This cover closes one cheek of a robot's wrist and anchors the gear that bends the hand. Heights are from the cheek's outer face, outward positive.

- **Cheek:** a 70 mm bore in aluminium; the face round it is 92 mm across.
- **Gear ring:** fixed, 70 mm outside, outer face at −6.5, with sixteen 3.4 mm holes on a 62 mm circle. A steel bearing ring with M3 threads lies behind it and is clamped with it. Gear parts up to 51.2 mm across turn level with the ring's face.
- **Input shaft:** its 10 × 19 × 5 mm bearing lies from −4.5 to +0.5. A separate cap, 35 mm across, holds the bearing in.
- **Belt:** runs across the outside, lower edge at +5.5.

The ring reacts 107 N m at peak. Grease fills the gear and must stay in; it needs a filling point from outside. Sixty a year.

Three things must share one centre: cheek, gear ring and shaft bearing. I turn the cover from 7075 in one piece. A 69.99 mm spigot fits the cheek with almost no play and carries an O-ring groove. An 86 mm flange, 3 mm thick, bears on the face.

The belt passes 2.5 mm above that flange. An M3 cap head is 3 mm high and would touch it, so every screw is countersunk. Twelve on a 77.5 mm circle hold the cover: at 2 kN each and 0.15 friction, 12 × 2 × 0.15 × 0.0388 = 0.140 kN m, above the 107 N m. Sixteen longer ones clamp the gear ring and the bearing ring from outside.

Inside, a 53 mm relief, 1 mm deep, clears the turning gear. The bearing slides into its seat, and a 2.5 mm recess above takes the cap, with three M3 threads. An M6 plug, between cap and screws, opens into the grease room. So do the cap's three threads, and the sixteen clamping holes lead out from the gear ring's joint; the O-ring closes neither. Left dry, they would let grease creep out beside the belt. So I set the plug, the cap's three screws, thread and head, and the sixteen clamping screws' heads in sealant. A thin bead on the recess floor, outside the cap's screws, stops what comes round the bearing; further in, it would glue the bearing into its seat.

The part in build123d (millimetres):

```python
"""Input cover. z runs outward along the input shaft; the cheek's outer face is at z = 52."""

import math
from collections import namedtuple
from build123d import *

UP = Rot(0, 0, 0)
FRONT = Rot(0, 90, 0)
LEAD_IN = 0.5
SLIP = 0.04
DRILL_POINT = 140
SEAL_LEAD_IN = 2.5
SEAL_LEAD_ANGLE = 30
SNUG = 0.01
PITCH = {3: 0.5, 4: 0.7, 5: 0.8, 6: 1, 6.35: 1.27, 8: 1.25, 10: 1.5, 12: 1.75, 32: 1.5}
CLEAR = {3: 3.4, 4: 4.5, 5: 5.5, 6: 6.6, 6.35: 7, 8: 9, 10: 11, 12: 13.5, 20: 22}
SUNK_HEAD = 2.24  # ISO 10642, in diameters
KEY_W = 3
KEY_DEPTH = 1.8
GROOVE_W = 2
GROOVE_DEPTH = 1.15
CupSet = namedtuple("CupSet", "d width pcd pitch_d boss bore boss_pcd boss_n")
BEND_SET = CupSet(70, 7.5, 62, 50.8, 32, 16, 24, 8)
SPLINE_SCREWS = 16


class Bearing(namedtuple("Bearing", "bore d width")):
    seat = property(lambda self: self.d - (0.03 if self.d > 40 else 0.01))  # N7, or J7 for small ones
    journal = property(lambda self: self.bore + (0.01 if self.bore > 10 else 0.004))  # k5
    sliding_seat = property(lambda self: self.d + 0.005)  # H6
    bonded_seat = property(lambda self: self.d + 0.03)  # G7: the ring is set in retaining compound, and keeps its running clearance
    sliding_journal = property(lambda self: self.bore - 0.005)  # h5


B6800 = Bearing(10, 19, 5)
FORK_SIDE = 52
BEARING_CAP = (35, 3)
BEARING_CAP_PCD = 26
COVER_PLUG_R = 22
BEND_SEAT_Y, INPUT_COVER_D, INPUT_COVER_T, INPUT_COVER_PCD, INPUT_COVER_SCREWS = 38, 86, 3, 77.5, 12
Hole = namedtuple("Hole", "kind place d depth")  # place: the mouth, with z out of the metal


def ring(at, pcd, count, start=0):
    """Places on a bolt circle."""
    return [at * Rot(0, 0, start + 360 * k / count) * Pos(pcd / 2, 0, 0) for k in range(count)]


def lifted(places, height):
    return [place * Pos(0, 0, height) for place in places]


def holes(kind, places, d, depth):
    """Kinds: drill, tap, ream; sink (countersink); bore (flat floor); seat (a bore that fits, with a lead-in); gland (a seat that an O-ring enters)."""
    return [Hole(kind, place, d, depth) for place in (places if isinstance(places, list) else [places])]


def hole_profile(kind, d, depth):
    point = lambda r, z: [(r, z), (0, z - r / math.tan(math.radians(DRILL_POINT / 2)))]
    r = d / 2
    if kind == "tap":
        core = r - PITCH[d] / 2
        return [(0, 0), (r, 0), (r, -depth), (core, -depth), *point(core, -depth - 3 * PITCH[d])]
    if kind == "ream":
        return [(0, 0), (r, 0), (r, -depth), (r - 0.1, -depth), *point(r - 0.1, -depth - 1.5)]
    if kind == "seat":
        return [(0, 0), (r + LEAD_IN, 0), (r, -LEAD_IN), (r, -depth), (0, -depth)]
    if kind == "gland":
        return [(0, 0), (r + SEAL_LEAD_IN * math.tan(math.radians(SEAL_LEAD_ANGLE)), 0), (r, -SEAL_LEAD_IN), (r, -depth), (0, -depth)]
    return {"drill": [(0, 0), (r, 0), *point(r, -depth)], "bore": [(0, 0), (r, 0), (r, -depth), (0, -depth)], "sink": [(0, 0), (r, 0), (0, -r)]}[kind]


def spun(profile):
    """A solid of revolution about z from (radius, z) corners."""
    return Solid.revolve(Face(Wire.make_polygon([(r, 0, z) for r, z in profile])), 360, Axis.Z)


def turned(profile, at=UP, mode=Mode.ADD):
    add(at * spun(profile), mode=mode)


def cut_holes(features):
    for kind in ("bore", "seat", "gland", "drill", "tap", "ream", "sink"):
        for size in sorted({(h.d, h.depth) for h in features if h.kind == kind}):
            tool = spun(hole_profile(kind, *size))
            add([h.place * tool for h in features if h.kind == kind and (h.d, h.depth) == size], mode=Mode.SUBTRACT)


def stepped(outside, inside=None, edge=LEAD_IN):
    """The profile of a turned piece from (diameter, from z, to z) steps, with each outside corner chamfered. A step may taper: (d0, d1)."""
    run = lambda steps: [(r / 2, z) for d, *ends in steps for r, z in zip(d if isinstance(d, tuple) else (d, d), ends)]
    points = run(outside) + run(inside or [(0, outside[0][1], outside[-1][2])])[::-1]
    points = [Vector(*p) for p, q in zip(points, points[1:] + points[:1]) if p != q]
    profile = []
    for a, b, c in zip(points[-1:] + points, points, points[1:] + points[:1]):
        come, go = (b - a).normalized(), (c - b).normalized()
        size = min(edge, 0.3 * (b - a).length, 0.3 * (c - b).length)
        profile += [b - come * size, b + go * size] if b.X > 0 and come.cross(go).Z > 0.9 else [b]
    return [(round(p.X, 3), round(p.Y, 3)) for p in profile]


def grooved(d, z0, groove, z1):
    """The steps of a spigot with an O-ring's groove, which begins at z = groove."""
    return [(d, z0, groove), (d - 2 * GROOVE_DEPTH, groove, groove + GROOVE_W), (d, groove + GROOVE_W, z1)]


def keyseat(at, length, width=KEY_W, depth=KEY_DEPTH):
    """A round-ended keyseat along the place's x."""
    with BuildSketch(Plane(at), mode=Mode.PRIVATE) as slot:
        SlotOverall(length, width)
    extrude(slot.sketch, -depth, mode=Mode.SUBTRACT)


def on_shaft(d, z):
    """The place on a shaft along z, on its +x side, with x along the shaft."""
    return Pos(d / 2, 0, z) * FRONT


COVER_TOP = FORK_SIDE + INPUT_COVER_T
SPLINE_TOP = BEND_SEAT_Y + BEND_SET.width
COVER_GROOVE_Y, COVER_RECESS_Y, COVER_BEARING_Y, CAP_Y = SPLINE_TOP + 2.5, SPLINE_TOP + 1, SPLINE_TOP + 2, SPLINE_TOP + 2 + B6800.width
CAP_TOP = CAP_Y + BEARING_CAP[1]
INPUT_COVER_STEPS = ([*grooved(BEND_SET.d - SNUG, SPLINE_TOP, COVER_GROOVE_Y, FORK_SIDE), (INPUT_COVER_D, FORK_SIDE, COVER_TOP)],
                     [(53, SPLINE_TOP, COVER_RECESS_Y), (17, COVER_RECESS_Y, COVER_BEARING_Y), (B6800.sliding_seat, COVER_BEARING_Y, CAP_Y), (BEARING_CAP[0] + SLIP, CAP_Y, COVER_TOP)], 0.3)


def sunk(places, d, depth):
    """Holes for countersunk screws."""
    return holes("drill", places, CLEAR[d], depth + 1) + holes("sink", places, SUNK_HEAD * d, 0)


BEND_SPLINE_PLACES = ring(Pos(0, 0, COVER_TOP), BEND_SET.pcd, SPLINE_SCREWS)
CAP_PLACES, COVER_PLUG = ring(Pos(0, 0, CAP_TOP), BEARING_CAP_PCD, 3, 60), Pos(COVER_PLUG_R, 0, COVER_TOP)
# All but the twelve flange screws' holes lead to the grease: their screws and the plug are set in sealant, and the cap on a bead of it
INPUT_COVER_HOLES = (sunk(BEND_SPLINE_PLACES, 3, COVER_TOP - SPLINE_TOP) + sunk(ring(Pos(0, 0, COVER_TOP), INPUT_COVER_PCD, INPUT_COVER_SCREWS, 15), 3, INPUT_COVER_T)
                     + holes("tap", lifted(CAP_PLACES, -BEARING_CAP[1]), 3, CAP_Y - COVER_RECESS_Y + 0.5) + holes("tap", COVER_PLUG, 6, COVER_TOP - COVER_RECESS_Y + 0.5))
steps = INPUT_COVER_STEPS
features = INPUT_COVER_HOLES
keyseats = ()

with BuildPart() as piece:
    turned(stepped(*steps))
    cut_holes(features)
    for d, z, length in keyseats:
        keyseat(on_shaft(d, z), length)

result = piece.part
```
